Fifty soluble needles, with 0.47 mm feet and 1.1 mm high, stand on this sheet in a skin patch; it must hold them through a brief 55 N push, then let go of them as skin moisture reaches it. It lies on a 0.1 mm tape, 23 mm across, in a round seat of 25.5 mm, plus or minus 0.08 mm, and must centre there within 0.2 mm; measured from the seat's floor, the wall thickens inward at 45 degrees below 0.4 mm, and its rim is 0.9 mm high and must stand above the sheet, with the needle tips at least 0.7 mm above the rim. The maker can't produce sheet thinner than 0.6 mm, stores the patch dry, and needs 10,000 a year.

The sheet has to grip the needles when dry and release them when wet, so it is polyvinyl alcohol and sucrose, cast from water over the needles while they are still in their mould. The water softens their feet, and both dry into one piece without glue.

Rim and tips allow a thickness from 0.4 to just under 0.8 mm. I take 0.6 mm, the maker's minimum. The top then lies 0.2 mm below the rim, and the tips 0.9 mm above it.

At 25.2 mm across, the film has 0.11 to 0.19 mm a side over the seat's tolerance. A 0.4 mm bevel on the lower edge leads it in. When the film's side touches the seat, the bevel is still 0.1 mm clear of the thickened wall, measured level, so the film lands on the tape and not on the corner. Release time is to be tested.

The part in build123d (millimetres):

```python
"""Base film. Its underside is at z = 0, on the tape, 0.1 above the seat's floor; the needles stand on its top."""

from build123d import *

DISC_D = 26.5
RIM_W = 0.5
SEAT_CHAMFER = 0.4  # the rim thickens toward the floor, so that it fills
SEAT_D = DISC_D - 2 * RIM_W
FILM_PLAY = 0.15  # a side
FILM_D = SEAT_D - 2 * FILM_PLAY
FILM_T = 0.6  # a cast film may be thinner, but this is the least wall that the shop moulds
FILM_CHAMFER = SEAT_CHAMFER  # leads in, and stays clear of the seat so that the film lands on the tape

with BuildPart() as film:
    with BuildSketch():
        Circle(FILM_D / 2)
    extrude(amount=FILM_T)
    chamfer(film.edges().group_by(Axis.Z)[0], FILM_CHAMFER)

result = film.part
```
